Please design the pin that locks a rotary door handle at OFF. It slides in the lever, parallel to the handle's axis and 18 mm from it. A hasp pushes it 8.3 mm toward the door plate; a spring brings it back.

Heights above the door plate's face:

- Hasp's cam: 30 mm, up to 2 mm off the pin's centre.
- Lever's guide: 0.2 to 11 mm, its bore narrowing upward from 5.4 to 5.2 mm.
- Spring: 5.5 mm inside, 6.5 mm outside, seated at 11 mm, in a barrel 8.6 mm wide at 20.2 mm.
- Plate's bore: 5.5 mm.

When up, the pin must clear the plate so that the lever can turn. When down, it holds 8 N m on the lever, which is 444 N sideways at the plate's face. The air may be damp. Quantity: 20,000 a year.

The load crosses a gap of only 0.2 mm between lever and plate, so the pin works in shear. A 5 mm shank has 19.6 mm² and sees 444 / 19.6 = 23 MPa. Plain C10C steel carries that, and zinc plating protects it from damp.

The pin is 29.6 mm long. With its top at the cam, 30 mm up, the tip stays 0.4 mm clear of the plate. Pushed down 8.3 mm, it stands 7.9 mm deep in the bore. A 0.3 mm chamfer leads the tip in.

The head is 8 mm across and 1.5 mm thick. It covers the 6.5 mm spring, leaves the cam 2 mm of margin where it bears off centre, and still passes the 8.6 mm barrel.

Cold heading suits a plain shank with one head at this volume. The head takes about 3.8 mm of the 5 mm wire, less than one diameter, so one blow forms it.

CAD program (FreeCAD, mm):

```python
"""Lock pin. z = 0 is the top of its head, 30 mm above the door plate's face when the pin is up; the tip points to -z, toward the plate."""

import FreeCAD as App
import Part
from FreeCAD import Vector

PIVOT = Vector(-7.5, 30, 0)
LOCK_D = 5
LOCK_HEAD = (8, 1.5)
LOCK_GAP = 0.4


def turned(*outline):
    """A round piece from the (radius, z) corners of its outline."""
    points = [Vector(r, 0, z) for r, z in outline]
    profile = Part.Face(Part.makePolygon(points + points[:1]))
    return profile.revolve(Vector(0, 0, 0), Vector(0, 0, 1), 360)


def lock_pin_outline():
    r, head, length, edge = LOCK_D / 2, LOCK_HEAD[0] / 2, PIVOT.y - LOCK_GAP, 0.3
    return [(0, 0), (head, 0), (head, edge - LOCK_HEAD[1]), (head - edge, -LOCK_HEAD[1]), (r, -LOCK_HEAD[1]),
            (r, edge - length), (r - edge, -length), (0, -length)]


result = turned(*lock_pin_outline())
Part.show(result)
```
